An installer sets an energy meter with a row of five of these, each passing a finger's push to a switch on the board behind the housing's face. Measured forward from the top of the switch's 2.2 mm button, which moves 0.25 mm at 1.6 N, the face runs from 2.3 to 3.9 mm with a 4.8 mm hole, a 1.5 mm soft foam strip with 4.4 mm holes is stuck to its back, and a closed cover begins at 7.6 mm. The row has a pitch of 8.1 mm; the part goes in from behind, may not come out at the front, and must rest on its switch without working it, the foam giving about 0.2 N when squeezed by 0.4 mm. Use is indoors at -20 to 55 °C, and 250,000 a year are needed.

A round stem with a flange does all of this in one piece. The flange is 6 mm across, 0.6 mm more all round than the hole in the face, so the key cannot be pulled out. It still leaves 2.1 mm to the next key's flange.

The flange is 1.2 mm thick. The foam hangs down to 0.8 mm above the button, so it is squeezed by 0.4 mm and presses the key onto its switch with about 0.2 N. That stops rattle and is far below the 1.6 N that works the switch.

The 4.4 mm stem has 0.2 mm of clearance round it in the face. Its top is 6.9 mm above the button: 3 mm proud of the face for a fingertip, and 0.7 mm below the closed cover. The top edge is rounded by 0.7 mm.

At 250,000 a year it is injection moulded, in flame-retardant ABS. The mould parts at the flange's rim, so no seam runs along the stem that slides in the hole.

The part in build123d (millimetres):

```python
"""Key."""

from build123d import *

DRAFT = 0.6
WALL = 1.6
EDGE_R = 0.7
FACE = 65
KEY_D = 4.4
KEY_TOP = 68
KEY_FLANGE = 6
FOAM_T = 1.5
FOAM_SQUEEZE = 0.4
SWITCH_H = 2.5
PCB = 1.6
SOCKET_H = 8.5
HEADER_H = 12
SUPPLY_Z = 11.8
BOARD_GAP = HEADER_H + SOCKET_H + 0.5  # between two boards; their plugged headers stay 0.5 mm short of bottoming
MEASURING_Z = SUPPLY_Z + PCB + BOARD_GAP
DISPLAY_Z = MEASURING_Z + PCB + BOARD_GAP

seat = DISPLAY_Z + PCB + SWITCH_H
shoulder, top = FACE - WALL - FOAM_T + FOAM_SQUEEZE - seat, KEY_TOP - seat
with BuildPart() as key:
    Cylinder(KEY_FLANGE / 2, shoulder, align=(Align.CENTER, Align.CENTER, Align.MIN))
    with BuildSketch(Plane.XY.offset(shoulder)):
        Circle(KEY_D / 2)
    extrude(amount=top - shoulder, taper=DRAFT)
    fillet(key.edges().sort_by(Axis.Z)[-1], EDGE_R)

result = key.part
```
